Design the plug body that joins three generator wires to a vehicle's unsealed harness half, 30,000 a year. It holds three bought crimp tabs, pushed in from the rear: blade 6.3 x 0.8 mm, body 7.8 mm wide, 16.5 mm from wire end to shoulders, blade tip 10.5 mm beyond them. A tang 0.9 mm high has its square end 3.3 mm behind the shoulders.

With the T's centre as datum, one blade stands crosswise at x = -4 mm; two lie lengthwise at x = 4.25 mm, 7.5 mm apart. The mate's T-shaped nose is 20.4 mm long overall, with a stem 11 mm wide and a head 11.6 x 18.4 mm. On the head's side it has a loop, its bar's inner face at x = 15 mm and its far edge 22.2 mm ahead of the shoulders. A tab must hold 50 N, and a thumb must free the loop with 20 N or less, in mud and vibration.

Snapping tabs and a latch worked by thumb both need a springy plastic, so the body is PA6, injection moulded with a straight pull.

A shroud with a wall of 1.15 to 1.4 mm surrounds the mate's nose. Each tab runs in until its shoulders meet a 1.5 mm front wall. Its tang lifts a lance 7.5 mm long and 0.9 mm thick by 0.8 mm, a strain near 1.9 percent, and the lance drops in behind it. A pull then presses the slanting lance down against the tab. A window ahead of each lance lets the mould's core form it, and its edges lean 3 degrees where the two halves shut.

The latch arm stands on a foot and is 19.5 mm from root to hook. It tapers from 2.2 mm thick at the root and bears a 1.5 mm hook. Moving the hook 1.9 mm takes at most 16 N in dry nylon. Coring under the tabs keeps the walls even.

CAD program (CadQuery, mm):

```python
"""Stator plug. z counts from its rear face toward the mouth; the tabs' shoulders stop at z = 17."""

from math import radians, tan
import cadquery as cq

TAB_T, TAB_BODY, TAB_SHOULDER, TAB_BLADE, TAB_SEAT, TAB_FACE = 0.8, 7.8, 16.5, 6.3, 0.5, 18.5  # ISO 8092 tab 6.3 x 0.8
TANG_L = 2.5
TANG_BACK = 0.8
PLUG_DRAFT = 0.5
PLUG_WALL = 1.3
PLUG_R = 0.6
SHUT_DRAFT = 3  # of edges along which the mould's halves shut on each other
PLAY, CAVITY_H, LANCE_W, LANCE_L, LANCE_T, LANCE_GAP, LANCE_PLAY = 0.1, 4.5, 3.6, 7.5, 0.9, 0.7, 0.3
STATOR_L, STATOR_STEP = 33, 16
STATOR_REAR, STATOR_SHROUD = (19.4, 10.8, 10.8, 18.4), (23.4, 14, 14.6, 21.4)  # T: over all, stem width, head depth, head width
PAIR_X, PAIR_PITCH, SINGLE_X, CORING = 4.25, 7.5, -4, (5.4, 2.6)
LATCH_X, LATCH_T, LATCH_W, LATCH_TIP, HOOK_L, HOOK_H = 14.9, 1.7, 8.5, 42.5, 3, 1.5
LATCH_ROOT, LATCH_ROOT_T = 20, 2.2
HOOK_Z = LATCH_TIP - HOOK_L
FOOT_X = LATCH_X - (HOOK_Z - STATOR_STEP) * tan(radians(PLUG_DRAFT))
STATOR_SEATS = [
    cq.Location((SINGLE_X + TAB_T / 2, 0, TAB_SEAT), (0, 0, 1), 90),
    cq.Location((PAIR_X, (TAB_T - PAIR_PITCH) / 2, TAB_SEAT), (0, 0, 1), 180),
    cq.Location((PAIR_X, (PAIR_PITCH - TAB_T) / 2, TAB_SEAT), (0, 0, 1), 0),
]


def up(z):
    return cq.Workplane("XY", origin=(0, 0, z))


def extrude_down(profile, amount, taper):
    """Extrudes the pending profile downward with draft, keeping true planes and cones."""
    return profile.extrude(amount, taper=taper).mirror("XY", profile.plane.origin)


def lean(depth, angle):
    return depth * tan(radians(angle))


def make_pin(wide, low, high, tip_z, root_z, sides=PLUG_DRAFT, under=PLUG_DRAFT):
    """A drafted core pin, sized at its tip: so wide in x, and from low to high in y. Its sides and underside may lean further."""
    depth = root_z - tip_z
    root_low, root_high = low - lean(depth, under), high + lean(depth, PLUG_DRAFT)
    return (
        up(tip_z)
        .moveTo(0, (low + high) / 2)
        .rect(wide, high - low)
        .workplane(offset=depth)
        .moveTo(0, (root_low + root_high) / 2)
        .rect(wide + 2 * lean(depth, sides), root_high - root_low)
        .loft(ruled=True)
    )


def lance_top():
    """Root and tip (y, z) of the upper face of the lance that springs in behind a stator tab's tang."""
    tip_z = TAB_SHOULDER - TANG_BACK - TANG_L - LANCE_PLAY
    return (CAVITY_H - LANCE_GAP, tip_z - LANCE_L), (TAB_T + PLAY + LANCE_T, tip_z)


def make_stator_window():
    """What is cored from the mouth: the blade's slot and the room that the lance bends into."""
    root, tip = lance_top()
    face_z = TAB_FACE - TAB_SEAT
    pin = make_pin(LANCE_W + PLAY, PLAY, CAVITY_H + 2 * PLAY, root[1], face_z, sides=SHUT_DRAFT, under=SHUT_DRAFT)
    below = (
        cq.Workplane("YZ")
        .polyline([(-1, root[1]), root, tip, (-1, tip[1])])
        .close()
        .extrude(TAB_BODY, both=True)
    )
    slot = up(face_z).moveTo(0, TAB_T / 2).rect(
        TAB_BLADE + 2 * (PLAY + lean(face_z - TAB_SHOULDER, PLUG_DRAFT)), TAB_T + 4 * PLAY
    )
    return pin.cut(below).union(extrude_down(slot, face_z - TAB_SHOULDER, PLUG_DRAFT))


def make_stator_cavity():
    """What is cored from the rear: the tab's room, less its lance, which widens from its root as the window does."""
    (root_y, root_z), (tip_y, tip_z) = lance_top()
    depth = TAB_SEAT + TAB_SHOULDER
    slope = lean(depth, PLUG_DRAFT)
    wedge = make_pin(LANCE_W - 2 * lean(root_z, SHUT_DRAFT), 0, 2 * CAVITY_H, 0, depth, sides=SHUT_DRAFT)
    lance = (
        cq.Workplane("YZ")
        .polyline([(root_y - LANCE_T, root_z), (root_y - LANCE_T, root_z - 1.8), (CAVITY_H + 1, root_z - 2.4), (CAVITY_H + 1, root_z),
                   (root_y, root_z), (tip_y, tip_z), (tip_y - LANCE_T, tip_z)])
        .close()
        .extrude(LANCE_W, both=True)
        .intersect(wedge)
    )
    room = (
        cq.Sketch()
        .rect(TAB_BODY + 2 * (PLAY + slope), CAVITY_H + PLAY + 2 * slope)
        .vertices()
        .fillet(3 * PLAY)
    )
    return (
        cq.Workplane("XY", origin=(0, (CAVITY_H - PLAY) / 2, -TAB_SEAT))
        .placeSketch(room)
        .extrude(depth, taper=PLUG_DRAFT)
        .cut(lance)
    )


def tee(sizes, inset=0):
    """The stator plug's section: a stem for one tab and a head for two."""
    overall, stem_w, head_depth, head_w = (size - 2 * inset for size in sizes)
    end, neck, stem, head = overall / 2, overall / 2 - head_depth, stem_w / 2, head_w / 2
    return (
        cq.Sketch()
        .polygon([(-end, -stem), (neck, -stem), (neck, -head), (end, -head),
                  (end, head), (neck, head), (neck, stem), (-end, stem), (-end, -stem)])
        .vertices()
        .fillet(PLUG_R)
    )


def make_stator_mouth():
    """The room that the vehicle's three-way 250 series housing enters."""
    section, window = tee(STATOR_SHROUD, PLUG_WALL), make_stator_window()
    mouth = extrude_down(up(STATOR_L).placeSketch(section), STATOR_L - TAB_FACE, PLUG_DRAFT)
    for seat in STATOR_SEATS:
        mouth = mouth.union(cq.Workplane(obj=window.val().moved(seat)))
    return mouth


def make_latch():
    """A tapered arm on a foot, so that it can bend inward over shroud and mate; its outer face draws toward the rear."""
    wall_x, barb = (STATOR_SHROUD[0] - PLUG_WALL) / 2, LATCH_X + HOOK_H
    sides = up(STATOR_STEP).rect(4 * barb, LATCH_W).extrude(LATCH_TIP - STATOR_STEP, taper=SHUT_DRAFT)
    return (
        cq.Workplane("XZ")
        .polyline([(wall_x, STATOR_STEP), (FOOT_X, STATOR_STEP), (LATCH_X, HOOK_Z), (barb, HOOK_Z), (barb, HOOK_Z + PLUG_R), (LATCH_X, LATCH_TIP),
                   (LATCH_X - LATCH_T, LATCH_TIP), (FOOT_X - LATCH_ROOT_T, LATCH_ROOT), (wall_x, LATCH_ROOT)])
        .close()
        .extrude(LATCH_W, both=True)
        .intersect(sides)
    )


rear, shroud = tee(STATOR_REAR), tee(STATOR_SHROUD)
mouth, cavity, latch = make_stator_mouth(), make_stator_cavity(), make_latch()
plug = (
    extrude_down(up(STATOR_STEP).placeSketch(rear), STATOR_STEP, PLUG_DRAFT)
    .union(up(STATOR_STEP).placeSketch(shroud).extrude(STATOR_L - STATOR_STEP, taper=PLUG_DRAFT))
    .cut(mouth)
)
# Coring under each tab leaves two rails for its shoulders
coring = up(-TAB_SEAT).moveTo(0, PLAY - CORING[1] / 2).rect(*CORING).extrude(STATOR_STEP, taper=PLUG_DRAFT)
for seat in STATOR_SEATS:
    for core in (cavity, coring):
        plug = plug.cut(cq.Workplane(obj=core.val().moved(seat)))

result = plug.union(latch)
```
